The handbrake lever turns this shaft, and three balls make it advance and press the brake on. Datum: its ball face. A fixed disc faces it, 2.5 mm away at rest. The balls, 7.94 mm, run on R11.7 and roll 20° anticlockwise seen on the ball face; this side must give half of a 1.4 mm lift. The head turns in a 33 mm bore.

Behind the datum the shaft passes a 14 x 2 O-ring at 8.3 mm and a 14 mm bush from 9.6 to 14.6 mm. The 4 mm lever seats at 22.5 mm under an M8 nut 7.5 mm high. The lever's 11.8 mm hole has twelve round teeth, 2.96 mm across on R6.4, one lying 9° anticlockwise of each ball's rest place. In front, a 14 mm bronze washer takes 12.4 kN, and a 5 mm pip reaches 3 mm into the shaft. Torque is 36.8 N·m; 40,000 a year.

Rolling balls need hard tracks and the nut needs a tough thread, so I use 16MnCr5, case hardened everywhere but the stud. The blank is extruded and headed, the thread rolled, tracks and teeth milled, and the running faces ground.

The head is 32.6 mm across and 4.5 mm thick. Its three tracks have a 4 mm radius, just over the ball's, and rise from 2.75 to 2.05 mm deep over 20°, which is the 0.7 mm asked of this side. They start 2° before the rest place. A 5.3 mm recess, 3.5 mm deep, takes the pip.

The shank is 13.95 mm, with a slim chamfer at its end so that it passes the O-ring without cutting it. Twelve grooves 3.7 mm long drive the lever: 36.8 N·m on a 5.35 mm radius is 6.9 kN, about 170 MPa on the flanks. Twelve is a multiple of three, so the shaft fits in any of its three positions.

CAD program (CadQuery, mm):

```python
"""Ramp shaft."""

import math
import cadquery as cq

FLOOR = 56
BOLT_D = 8
BOLT_PITCH = 1.25
LEVER_TRAVEL = 40
LIFT = 1.4
RAMP_LEAD = LIFT * 360 / LEVER_TRAVEL
TRACK_D = 8
TRACK_R = 11.7
BALL_AT = 51
TRACK_SPAN = (-2, LEVER_TRAVEL / 2)
RAMP_T = 4.5
RAMP_GAP = 2.5
DISC_FACE = FLOOR - RAMP_T
SHAFT_FACE = DISC_FACE - RAMP_GAP
HEAD_D, SHAFT_D, SHAFT_END, SEAL_LEAD = 32.6, 13.95, 84, (0.5, 1.5)  # the O-ring's lead-in, radial and along
TEETH, TOOTH_TIP, TOOTH_ROOT, TOOTH_L, GULLET_D = 12, 11.6, 9.8, 3.7, 3  # four teeth to a track: the shaft has no wrong way round
STUD_BLANK = BOLT_D - 0.65 * BOLT_PITCH
THRUST_HOLE = 5.3
PIP_H = 3.5
PLATE = 4
LEVER_BACK = 75.5


def track_point(angle):
    """A ball's centre when it has rolled so many degrees up its track."""
    around = math.radians(BALL_AT + angle)
    return cq.Vector(TRACK_R * math.cos(around), TRACK_R * math.sin(around), RAMP_GAP / 2 + RAMP_LEAD * angle / 360)


def track():
    path = cq.Edge.makeThreePointArc(*(track_point(a) for a in (TRACK_SPAN[0], sum(TRACK_SPAN) / 2, TRACK_SPAN[1])))
    ends = [cq.Plane(path.positionAt(t), path.normal(), path.tangentAt(t) * way) for t, way in ((0, -1), (1, 1))]
    groove = cq.Workplane(ends[0]).circle(TRACK_D / 2).sweep(path)
    for plane in ends:
        groove = groove.union(cq.Workplane(plane).sphere(TRACK_D / 2, angle1=0, angle2=90))
    return groove


def serration():
    """The teeth between ramp shaft and lever."""
    return (
        cq.Workplane("XY", origin=(0, 0, shoulder))
        .circle(TOOTH_TIP / 2)
        .extrude(TOOTH_L)
        .polarArray((TOOTH_ROOT + GULLET_D) / 2, 0, 360, TEETH)
        .circle(GULLET_D / 2)
        .cutBlind(TOOTH_L)
    )


shoulder, end = LEVER_BACK - PLATE - SHAFT_FACE, SHAFT_END - SHAFT_FACE
run_out = shoulder + TOOTH_L + BOLT_PITCH
shaft = (
    cq.Workplane("XZ")
    .moveTo(0, PIP_H - RAMP_T)
    .lineTo(THRUST_HOLE / 2 - 0.5, PIP_H - RAMP_T)
    .tangentArcPoint((0.5, -0.5))
    .lineTo(THRUST_HOLE / 2, -RAMP_T)
    .lineTo(HEAD_D / 2, -RAMP_T)
    .lineTo(HEAD_D / 2, 0)
    .lineTo(SHAFT_D / 2 + 0.8, 0)
    .tangentArcPoint((-0.8, 0.8))
    .lineTo(SHAFT_D / 2, shoulder - SEAL_LEAD[1])
    .lineTo(SHAFT_D / 2 - SEAL_LEAD[0], shoulder)
    .lineTo(STUD_BLANK / 2, shoulder)
    .lineTo(STUD_BLANK / 2, run_out)
    .lineTo(BOLT_D / 2, run_out)
    .lineTo(BOLT_D / 2, end)
    .lineTo(0, end)
    .close()
    .revolve(360, (0, 0, 0), (0, 1, 0))
    .union(serration())
)

groove = track()
for angle in (0, 120, 240):
    shaft = shaft.cut(groove.rotate((0, 0, 0), (0, 0, 1), angle))

result = shaft
```
